A robot's motion sensor, a 20 x 12 mm board 3 mm high overall, includes a compass, so it sits on top of the aluminium deck, away from the steel battery cells below. It needs a low cover that also holds it. The deck is 2 mm thick, with an 18 x 7 mm slot for the lead and a 2.5 mm hole 21.5 mm to each side of the slot's centre. The deck's rear edge is 8 mm behind that centre. Screws can only come from underneath, and hands will brush over the cover. We make 100 robots a year for indoor use.

Nothing here carries load, so a small ABS print is enough, and plastic leaves the compass undisturbed. The cap is 48 x 16 x 6 mm: long enough to take both screws beside the sensor, and just reaching the deck's rear edge.

The sensor is taped under the roof in a 21 x 13 mm pocket, which gives it 0.5 mm all round. The pocket is 4.4 mm deep, so the 3 mm sensor hangs 1.4 mm clear of the deck, over the slot where its lead comes up. The roof is 1.6 mm thick.

It prints face down with the pocket open upward, so it needs no support. The two 1.7 mm pilot holes are drilled 5 mm deep for 2.2 mm tapping screws. They leave 1 mm of roof, and no screw shows on top. A 1.4 mm chamfer round the upper edge keeps it from catching hands and sleeves.

The part in FreeCAD (millimetres):

```python
"""Sensor pod. Low cap on the deck, which keeps the inertial unit away from the cells' steel cans."""

import FreeCAD as App
import Part
from FreeCAD import Vector

SIDES = (-1, 1)
PILOT_D = 1.7
POD_PILOT = 5
POD_L = 48
POD_W = 16
POD_H = 6
IMU, POD_POCKET = (20, 12, 3), 4.4  # the inertial unit is taped under the pod's roof


def box_on(length, width, height):
    return Part.makeBox(length, width, height, Vector(-length / 2, -width / 2, 0))


POD_HOLES = [Vector(s * 21.5, 0, 0) for s in SIDES]

pod = box_on(POD_L, POD_W, POD_H)
top_edges = [e for e in pod.Edges if e.CenterOfMass.z > POD_H - 0.01]
pod = pod.makeChamfer(1.4, top_edges)
pod = pod.cut(box_on(IMU[0] + 1, IMU[1] + 1, POD_POCKET))
for point in POD_HOLES:
    pod = pod.cut(Part.makeCylinder(PILOT_D / 2, POD_PILOT, point))

result = pod
Part.show(result)
```
